- Keeps cables off the spinning hollow shaft in a robot's elbow joint.
- Datum: the reducer's mounting face, z toward the upper arm.
- It is held by the upper arm alone, in a 37 mm bore from z 21 to 32, open at the upper end.
- The shaft spins at up to 4,000 rpm from z 22 down to −87. Its narrowest bore is 29.
- Inside lie two cables of 7.5 mm, two of 5, and a cable and a hose of 4. Together they span 24.1 mm and twist as the joint turns by ±142.5°.
- 12 a year.

There are 29 mm outside and 24.1 mm inside, so the tube has to be thin. A bore of 24.5 and an outside of 27.5 give a 1.5 mm wall and 0.75 mm of air to the shaft.

I turn it from acetal rod, which is slippery for twisting cables and soft enough not to hurt the shaft if they touch. Its length is 122.5 mm, ending at z −89, so the cables leave it 2 mm beyond the spinning end.

A collar of 37.09 mm presses into the arm's 37 mm bore and needs no screws. It stops at z 23, 1 mm short of the shaft. A 1.5 mm flange rests on the arm at z 32 and sets the depth. The mouth there is chamfered for the cables. At the lower mouth, at z −89, the cables turn against the tube by up to 142.5° each way, and a square edge would chafe them. So its inner edge is rounded by 1 mm, which leaves 0.5 mm of the wall's end flat.

The model, in build123d:

```python
"""Cable tube 25."""

import math
from typing import NamedTuple
from build123d import *

class Drive(NamedTuple):
    """A joint cartridge. The reducer's flange lies on z = 0, its output looks up, and the motor hangs below."""

    size: int
    ratio: int
    flange: tuple  # diameter, thickness, screw circle, screws, thread, screw length
    case: tuple  # diameter, depth below the flange
    output: tuple  # height, diameter, screw circle, screws, thread
    shaft: tuple  # bore, diameter, length
    hub: tuple  # the input end: diameter, screw circle, thread, screw length
    can: tuple  # diameter, thickness of its flange
    motor: tuple  # diameter, stack, length over the windings, stator bore, rotor bore
    bearing: tuple  # bore, outside, width
    brake: tuple  # diameter, length, screw circle, thread, screw length
    wall: float  # of the link that the output carries

    input_end = property(lambda d: d.output[0] + 1 - d.shaft[2])
    stack_top = property(lambda d: d.input_end - 4)
    stack_end = property(lambda d: d.stack_top - d.motor[1])
    floor = property(lambda d: d.stack_end - (d.motor[2] - d.motor[1]) / 2 - 3)
    can_end = property(lambda d: d.floor - (d.bearing[2] + 2 if d.bearing else 4))
    back = property(lambda d: d.can_end - (d.brake[1] if d.brake else 0))
    shaft_end = property(lambda d: d.back - 5)
    ring_seat = property(lambda d: d.bearing[0] - 2 if d.bearing else d.motor[4] - 1)
    lead_r = property(lambda d: d.brake[2] / 2 + 0.5 if d.brake else 20)
    lead_hole = property(lambda d: 5.5 if d.brake else 4.5)
    reader_x = property(lambda d: d.ring_seat / 2 - 4)
    seal_d = property(lambda d: d.flange[0] + (9 if d.brake else 5))


J25 = Drive(25, 80, (115, 9, 102, 12, 4, 20), (90, 27.5), (21, 76, 57, 12, 4), (29, 35, 55.5), (42, 35.5, 3, 8), (95, 5), (85, 13, 24, 63, 51), (50, 65, 7), (86, 14, 73, 3, 20), 11)


def outline(points, plane=Plane.XY):
    return plane * Face(Wire.make_polygon([(*p, 0) for p in points]))


def rounded_outline(points, plane=Plane.XY):
    """An outline through (u, v) or (u, v, corner radius)."""
    face = outline([p[:2] for p in points])
    for p in points:
        if len(p) > 2:
            face = face.fillet_2d(p[2], [v for v in face.vertices() if math.dist((v.X, v.Y), p[:2]) < 1e-6])
    return plane * face


def half_section(points):
    """Half a section about Z, through (diameter, z) or (diameter, z, corner radius)."""
    return rounded_outline([(p[0] / 2, *p[1:]) for p in points], Plane.XZ)


d = J25

outer, collar, top = d.shaft[0] - 1.5, d.shaft[1] + 2.09, d.output[0] + (d.wall if d.brake else 7)
bore, end, flange = outer - (3 if d.brake else 2.5), d.shaft_end - 2, [(collar + 4, top + 1.5), (collar + 4, top)]
with BuildPart() as tube:
    steps = [(collar, top), (collar, d.output[0] + 2.5), (collar - 1, d.output[0] + 2), (outer, d.output[0] + 2), (outer, end), (bore, end, 1)]  # rounded where the cables turn against it
    revolve(half_section([(bore, top + 0.5), (bore + 2, top + 1.5), *flange, *steps]), Axis.Z)

result = tube.part
```
